In a 20 mm air cylinder at up to 7 bar, pushed from either side, this piston travels 5.6 mm between two flat stops 19.7 mm apart, with a rubber ring 1 mm thick and 9.5 mm in the bore glued to each of its faces. It carries an O-ring 15 x 2.5, a split guide ring 20 x 16.9 x 2.4 that must stay within 16 mm of the front stop, and a ring magnet 19 x 13 x 2 that outside switches must sense. An 8 mm rod enters from the front and is clamped by an M4 x 10 cap screw from behind, with a 4.5 x 1 O-ring to stop leakage past the screw; the screw, tightened to 1.1 N m, may pull with about 1,400 N, and the gripper's fingers, forced open, may pull the rod forward with 390 N. We make 1,500 a year.

The stops fix the length: 19.7 - 5.6 - 2 = 12.1 mm. Aluminium 6061 is light and does not disturb the magnet's field. It is turned and anodised.

The outside is 19.6 mm, 0.2 mm clear of the bore all round, so only seal and guide ring touch. At the front, a hub 12.9 mm across and 2 mm long takes the magnet, with room for glue. The seal groove comes next, then the guide groove. With the piston fully back, the guide groove ends 16.0 mm from the front stop, right at the limit.

Pilots 0.4 mm high centre the rubber rings. The rod seats 4 mm deep, with the small O-ring's groove under its end. The screw head sinks 4.2 mm, below the rear face, and 3.9 mm of metal remains between head and rod, or 3 mm at the small O-ring's groove, to take the clamping.

Both grooves and the rod's seat are cut in one chucking, so the piston runs true to the rod.

The model, in build123d:

```python
"""Piston. Along z from the face of the magnet's hub."""

from build123d import *

BODY_L = 54
EDGE = 0.3  # broken edges and lead-ins
SLOT_DEPTH = 18
STROKE = 5.6
ROD_D = 8
FRONT_WALL = 1
ROD_SEAL_ROOM = 2.8
BUSH_L = 6
BUSH_FLANGE_T = 2
RECESS_DEPTH = 1.5
CIRCLIP_T = 1
CAP_T = 4
PISTON_D, PISTON_LAND = 19.6, 0.8  # only the seal and the guide ring touch the bore
PISTON_GROOVE_D = 15.8
PISTON_GROOVE_W = 3.3
GUIDE_GROOVE_D, GUIDE_GROOVE_W = 16.9, 2.5  # ISO 10766
MAGNET_BORE = 13
MAGNET_T = 2
HUB_D, HUB_L = MAGNET_BORE - 0.1, MAGNET_T  # with room for the glue
BUMPER_BORE = 9.5
BUMPER_T = 1
PILOT_H = 0.4  # centres a bumper on each face of the piston
ROD_SEAT = 4  # depth of the rod's end in the piston
SPIGOT_GROOVE_D = 6.4
SPIGOT_GROOVE_W = 0.85
SCREW_HOLE = 4.5
HEAD_SEAT_D = 8
HEAD_SEAT_DEPTH = 4.2
CIRCLIP_X = BODY_L - RECESS_DEPTH - CIRCLIP_T
CAP_X = CIRCLIP_X - CAP_T
ROD_SEAL_X = SLOT_DEPTH + FRONT_WALL
BORE_FLOOR_X = ROD_SEAL_X + ROD_SEAL_ROOM + BUSH_L - BUSH_FLANGE_T
PISTON_OPEN_X = BORE_FLOOR_X + BUSH_FLANGE_T + BUMPER_T  # the hub's face, with the front bumper on the bush
PISTON_L = CAP_X - BUMPER_T - STROKE - PISTON_OPEN_X  # closed, the rear bumper is on the cap
PISTON_GROOVE_AT = HUB_L + PISTON_LAND  # from the hub's face
GUIDE_GROOVE_AT = PISTON_GROOVE_AT + PISTON_GROOVE_W + PISTON_LAND
UP = (Align.CENTER, Align.CENTER, Align.MIN)

with BuildPart() as piston:
    with Locations((0, 0, HUB_L)):
        Cylinder(PISTON_D / 2, PISTON_L - HUB_L, align=UP)
    chamfer(piston.edges().filter_by(GeomType.CIRCLE), EDGE)
    Cylinder(HUB_D / 2, HUB_L, align=UP)
    chamfer(piston.edges().sort_by(Axis.Z)[0], EDGE)
    with Locations((0, 0, -PILOT_H)):
        Cylinder(BUMPER_BORE / 2, PISTON_L + 2 * PILOT_H, align=UP)  # pilots of both bumpers
    with BuildSketch(Plane.XZ):
        with Locations((PISTON_GROOVE_D / 2, PISTON_GROOVE_AT)):
            Rectangle(PISTON_D, PISTON_GROOVE_W, align=(Align.MIN, Align.MIN))
        with Locations((GUIDE_GROOVE_D / 2, GUIDE_GROOVE_AT)):
            Rectangle(PISTON_D, GUIDE_GROOVE_W, align=(Align.MIN, Align.MIN))
    revolve(axis=Axis.Z, mode=Mode.SUBTRACT)
    with Locations(Plane.XY.offset(-PILOT_H).reverse()):
        CounterSinkHole(ROD_D / 2, ROD_D / 2 + EDGE, PILOT_H + ROD_SEAT, 90)
    with Locations((0, 0, ROD_SEAT)):
        Cylinder(SPIGOT_GROOVE_D / 2, SPIGOT_GROOVE_W, align=UP, mode=Mode.SUBTRACT)
    with Locations((0, 0, PISTON_L + PILOT_H)):
        CounterBoreHole(SCREW_HOLE / 2, HEAD_SEAT_D / 2, PILOT_H + HEAD_SEAT_DEPTH, PISTON_L)

result = piston.part
```
